This is the body of a six-rotor survey drone: it joins six arms to a floor that carries legs, electronics, a 9.5 kg pack of 190 x 240 x 100 mm and, on four rubber buffers, up to 6 kg of payload, and under a lid that slips over its rim it keeps showers out; 240 are needed a year, with little money for tools. From its centre in the arms' plane, nose along +x, the rotors stand 600 mm out at 31, 90, 149, 211, 270 and 329°, the corner arms point 24° off the long axis, and each arm's socket, 39.3 mm across and 45 mm long, is bonded in from 298 mm inside its rotor and brings in 74 N of lift. Plates of 246 x 250 mm are bonded to both faces of the floor, 66 mm below the arms' plane, stiffeners go into every arm root, a rim plate lies 51 mm above it, and a camera with an 8 mm lens looks ahead from 30 mm below it. Two 4 mm pins lock each socket 308 mm inside its rotor, the leads of two antennas enter the stubs at 90 and 211° from above, and a payload socket and a safety switch, both M16, sit in the floor.

A closed body with six hollow stubs won't come off an injection core in one piece, and two halves would add a joint and a dear tool. I have it moulded hollow in PA6 by rotation, in a split mould, with 3 mm walls. Without the stubs it is 316 mm long, 396 mm wide and 117 mm high.

A router then opens a 275 x 355 mm hatch, which leaves an inward lip for the rim plate. The stubs taper from 68 mm at the root to 44 mm at the neck. Moulded bores are rough, so each neck is drilled to 39.5 mm, which leaves a 2.25 mm wall and a thin glue line. At the neck's inner end, without the socket's help, 74 N x 337 mm / 2,930 mm³ gives 9 MPa, which nylon bears; the bonded stiffeners supply the stiffness that it lacks.

Blends of 6 mm ease the stub roots. A flat recess in the nose gives the lens a square seat, and four 4 mm holes drain the floor.

CAD program (build123d, mm):

```python
"""Hull."""

import functools
import math
from build123d import *

WHEELBASE = 1200
CORNER_BEARING, CORNER_HEADING = 31, 24  # a corner rotor seen from the centre; the way its arm points
BEARINGS = (CORNER_BEARING, 90, 180 - CORNER_BEARING, 180 + CORNER_BEARING, 270, -CORNER_BEARING)
HEADINGS = (CORNER_HEADING, 90, 180 - CORNER_HEADING, 180 + CORNER_HEADING, 270, -CORNER_HEADING)
ARMS = range(6)
GNSS_ARM, HELIX_ARM = 1, 3
SKID_DROP = 403
CLEAR = {2: 2.4, 2.5: 2.9, 3: 3.4, 4: 4.5, 6: 6.6}
HULL_A, HULL_B, FULL_X, FULL_Y = 158, 198, 3.1, 2.7  # half length, half width, and how square the plan is
WALL = 3
BELLY_Z, BILGE, SEAM_Z, LIP_Z = -66, 16, 46, 51
SEAM_IN, TUCK = 4, 5  # nose and tail lean in by TUCK toward the belly
HULL_ROWS = [  # height, and how far the wall lies inside the widest plan
    *[(BELLY_Z + BILGE * (1 - math.cos(math.radians(a))), 1 + BILGE * (1 - math.sin(math.radians(a)))) for a in (0, 22.5, 45, 67.5, 90)],
    (-41, 0.8), (-29, 0.55), (-15, 0.25), (0, 0), (12, 0.3), (24, 0.9), (35, 2), (SEAM_Z, SEAM_IN)]
RIM_ROWS = [(SEAM_Z, 6.3), (LIP_Z, 7.7)]  # the lip that the lid sits over
RIM_ROOM = [(42.2, 6.3), (43.6, 8.4), (SEAM_Z, 9.3), (LIP_Z - WALL, 9.9)]
HATCH_IN = 20.5
RIVET_HOLE = 3.3
RIVETS_AT = ((141.5, 45), (118, 134), (45, 181))
WEEP_AT, WEEP_D = (129.5, 45), 4  # drains in the floor, which also vent the barometer
STUB_END, STUB_NECK, STUB_CONE, STUB_IN = 298, 341, 377, 450  # along the arm, from the rotor's axis
NECK_D, ROOT_D, STUB_ROUND, BLEND = 44, 68, 25, 6
NECK_BORE = 39.5  # cleans up even where the moulded wall is a quarter thin
RECESS_X, RECESS_W, RECESS_TOP, RECESS_R = 143, 36, -20, 3
LENS_Z = -30
LENS_HOLE = 8.2
JOINT_U = 265
DOWEL_D = 4
SOCKET_DOWEL_Z = -43
SOCKET_DOWELS = (-45, -135)
TRACK = 592
LEG_X = 148
LEG_BEND_R = 54
LEG_LEAN = 30
LEG_SPLAY = 14
KNEE_Z = -340
HIP_Z = -80
LEG_GRIP = 32
SHOE_L = 30
SHOE_BOLTS = (9, 14.8)
LEG_REACH = (HIP_Z - KNEE_Z) * math.tan(math.radians(LEG_LEAN)) + LEG_BEND_R * math.tan(math.radians(90 - LEG_LEAN) / 2) + LEG_GRIP
MAST_U = 318
MAST_WAY = 8
BUFFER_AT = (110, 71)
PAYLOAD_SOCKET, PAYLOAD_HOLE = (-35, 152), 16.5  # GX16
SAFETY_AT = (-35, -152)
POST_AT = (86, 43)
BOARD_HOLES = (54, 38)
RADIO_X = 98
RECEIVER_X = -98
BOX_SCREW = 24
MIN, MAX, MID = Align.MIN, Align.MAX, Align.CENTER
UP, DOWN = (MID, MID, MIN), (MID, MID, MAX)
CUT = Mode.SUBTRACT


def polar(r, angle):
    return r * math.cos(math.radians(angle)), r * math.sin(math.radians(angle))


def corners(x, y):
    return [(x, y), (-x, y), (-x, -y), (x, -y)]


def arm_frame(k):
    """On rotor k's axis in the arms' plane, x pointing out along the arm."""
    return Pos(*polar(WHEELBASE / 2, BEARINGS[k])) * Rot(0, 0, HEADINGS[k])


def leg_frames():
    """On the skid's axis under each leg, x pointing out in the leg's plane."""
    return [Pos(x, y, -SKID_DROP) * Rot(0, 0, math.copysign(90 - math.copysign(LEG_SPLAY, x), y)) for x, y in corners(LEG_X, TRACK / 2)]


def shoe_frames():
    return [f * Pos(SHOE_L / 2 - LEG_REACH, 0, SKID_DROP + HIP_Z) for f in leg_frames()]


def floor_holes():
    """Places and screw sizes of the holes that pass through belly plate, hull and deck."""
    shoes = [(f * Pos(x, y)).position for f in shoe_frames() for x, y in corners(*SHOE_BOLTS)]
    boxes = [(x, y) for x in (RADIO_X, RECEIVER_X) for y in (BOX_SCREW, -BOX_SCREW)]
    return {3: corners(*BOARD_HOLES) + boxes, 4: [(p.X, p.Y) for p in shoes] + corners(*POST_AT), 6: corners(*BUFFER_AT)}


def plan(a, b, z=0):
    """The hull's plan at height z: flat at nose and tail, fuller at the sides."""
    points = []
    for k in range(32):
        c, s = polar(1, 180 + k * 360 / 32)
        near, far = 0.5, 1.5
        for _ in range(40):
            r = (near + far) / 2
            near, far = (r, far) if abs(r * c) ** FULL_X + abs(r * s) ** FULL_Y < 1 else (near, r)
        points.append(Vector(a * r * c, b * r * s, z))
    return Face(Wire([Edge.make_spline(points, periodic=True, parameters=list(range(33)))]))


def plans(rows):
    return [plan(HULL_A - inset - TUCK * (min(z, 0) / BELLY_Z) ** 2, HULL_B - inset, z) for z, inset in rows]


def hull_rows(wall):
    """The hull's rows, moved in by a wall."""
    if not wall:
        return HULL_ROWS
    rows = [(BELLY_Z + wall, HULL_ROWS[0][1])]
    for (z0, in0), (z, inset), (z1, in1) in zip(HULL_ROWS, HULL_ROWS[1:], HULL_ROWS[2:]):
        run = math.hypot(z1 - z0, in1 - in0)
        rows.append((z - wall * (in1 - in0) / run, inset + wall * (z1 - z0) / run))
    return rows + RIM_ROOM[:1]


@functools.cache
def hull_tub(wall):
    with BuildPart() as tub:
        loft(plans(hull_rows(wall)))
    return tub.part


@functools.cache
def hull_body(wall):
    """The closed hull as it is moulded; with a wall, the room inside it."""
    with BuildPart() as stub:
        with BuildSketch(Plane.XZ) as half:
            Polygon((-STUB_END - wall, 0), (-STUB_END - wall, wall - NECK_D / 2), (-STUB_NECK, wall - NECK_D / 2),
                    (-STUB_CONE, wall - ROOT_D / 2), (-STUB_IN, wall - ROOT_D / 2), (-STUB_IN, 0), align=None)
            fillet(half.vertices().filter_by_position(Axis.X, -STUB_CONE - 1, -STUB_NECK + 1), STUB_ROUND)
        revolve(axis=Axis.X)
    with BuildPart() as recess:
        with BuildSketch(Plane.YZ.offset(RECESS_X - wall)) as mouth:
            Polygon((-RECESS_W / 2 - wall, RECESS_TOP + wall), (-RECESS_W / 2 - wall - 1, BELLY_Z - 10),
                    (RECESS_W / 2 + wall + 1, BELLY_Z - 10), (RECESS_W / 2 + wall, RECESS_TOP + wall), align=None)
            fillet(mouth.vertices().group_by(Axis.Y)[-1], RECESS_R + wall)
        extrude(amount=30)
        fillet(recess.faces().sort_by(Axis.X)[0].edges().filter_by_position(Axis.Z, BELLY_Z, 0), RECESS_R - 1 + wall)
    with BuildPart() as body:
        add(hull_tub(wall))
        with Locations(*[arm_frame(k) for k in ARMS]):
            add(stub.part)
        fillet([e for e in body.edges().filter_by(GeomType.BSPLINE)
                if e.bounding_box().min.Z > BELLY_Z + BILGE and e.bounding_box().max.Z < RIM_ROOM[0][0] - 3], BLEND + wall)
        loft(plans(RIM_ROOM if wall else RIM_ROWS), ruled=True)
        add(recess.part, mode=CUT)
    return body.part


def hatch():
    return plan(HULL_A - HATCH_IN, HULL_B - HATCH_IN)


def rivet_places():
    return [place for x, y in RIVETS_AT for place in corners(x, y)]


def joint_frame(k):
    """On the face of arm k's coupling: z points out along the arm, y up."""
    return arm_frame(k) * Pos(-JOINT_U, 0) * Rot(0, 90, 90)


def radial(angle, z):
    """On a coupling's axis, z pointing outward at that angle."""
    return Pos(0, 0, z) * Rot(0, 0, angle) * Rot(0, 90, 0)


@functools.cache
def make_hull():
    with BuildPart() as hull:
        add(hull_body(0))
        add(hull_body(WALL), mode=CUT)
        with BuildSketch(Plane.XY.offset(LIP_Z - WALL - 1)):
            add(hatch())
            with Locations(*rivet_places()):
                Circle(RIVET_HOLE / 2)
        extrude(amount=WALL + 2, mode=CUT)
        with Locations(*[arm_frame(k) * Pos(1 - STUB_END, 0) * Rot(0, 90, 0) for k in ARMS]):
            Cylinder(NECK_BORE / 2, STUB_NECK - STUB_END + 10, align=DOWN, mode=CUT)
        with Locations(*[joint_frame(k) * radial(angle, SOCKET_DOWEL_Z) for k in ARMS for angle in SOCKET_DOWELS]):
            Cylinder(DOWEL_D / 2, NECK_D, align=UP, mode=CUT)
        with Locations(*[arm_frame(k) * Pos(-MAST_U, 0) for k in (GNSS_ARM, HELIX_ARM)]):
            Cylinder(MAST_WAY / 2, NECK_D, align=UP, mode=CUT)
        with BuildSketch(Plane.XY.offset(BELLY_Z - 1)):
            for size, places in floor_holes().items():
                with Locations(*places):
                    Circle(CLEAR[size] / 2)
            with Locations(PAYLOAD_SOCKET, SAFETY_AT):
                Circle(PAYLOAD_HOLE / 2)
            with Locations(*corners(*WEEP_AT)):
                Circle(WEEP_D / 2)
        extrude(amount=WALL + 1.5, mode=CUT)
        with Locations(Pos(RECESS_X - WALL / 2, 0, LENS_Z) * Rot(0, 90, 0)):
            Cylinder(LENS_HOLE / 2, WALL + 2, mode=CUT)
    return hull.part


result = make_hull()
```
